Sweat must not pass from a prosthetic socket into the forearm round its skin electrodes. The part seals the joint between an electrode's flange and a flat seat on the socket. The electrode body is 27 × 18 mm with 3 mm corners and stands in a window 0.25 mm larger all round. Its flange reaches 1.8 mm beyond the body, with two ears 5.6 mm wide, centred 11.8 mm either side of the middle, each taking an M2 screw. Flange and seat are to stand 0.4 mm apart when the screws are set; nothing hard stops the flange there. The fitter may take the electrode out and refit it. Each arm has two such joints, 600 a year in all.

The flange is thin nylon with only two screws, so the seal must close under a light load: soft silicone, which also stands sweat. A flat shape cut by laser from sheet needs no tool.

The sheet is 0.5 mm thick, so the 0.4 mm gap squeezes it by a fifth. Only the screws set that gap: once the flange touches the gasket all round, the fitter gives each a quarter turn, which is 0.1 mm at M2's pitch of 0.4 mm, and no more. Screws driven tight would crush the silicone at the ears and bend the flange. The outline follows the flange, 30.6 × 21.6 mm plus the ears, so nothing hangs over to catch. The opening fits the electrode body exactly, which centres the gasket on it. Beyond the window's 0.25 mm of play, 1.55 mm of width still bears on the seat. With the body against one side of the window, 1.3 mm is left on the other, and 1.2 mm beside the screw hole there, which still closes the ring. The ears belong to the same piece, with 2.2 mm holes for the screws, so the flange rests on one thickness everywhere and isn't tipped as they are tightened.

The part in build123d (millimetres):

```python
"""Electrode gasket."""

from build123d import *

ELECTRODE_L = 27
ELECTRODE_W = 18
ELECTRODE_R = 3
EAR_Y = 11.8
EAR_W = 5.6
EAR_SCREW_D = 2
FLANGE_W = 1.8
GASKET_T = 0.5


def electrode_flange(grow):
    """The flange round an electrode with its two ears, grown all round."""
    with BuildSketch() as flange:
        RectangleRounded(ELECTRODE_L + 2 * (FLANGE_W + grow), ELECTRODE_W + 2 * (FLANGE_W + grow), ELECTRODE_R + FLANGE_W + grow)
        SlotCenterToCenter(2 * EAR_Y, EAR_W + 2 * grow, rotation=90)
    return flange.face()


with BuildPart() as gasket:
    with BuildSketch():
        add(electrode_flange(0))
        RectangleRounded(ELECTRODE_L, ELECTRODE_W, ELECTRODE_R, mode=Mode.SUBTRACT)
        with Locations((0, -EAR_Y), (0, EAR_Y)):
            Circle(EAR_SCREW_D / 2 + 0.1, mode=Mode.SUBTRACT)
    extrude(amount=GASKET_T)

result = gasket.part
```
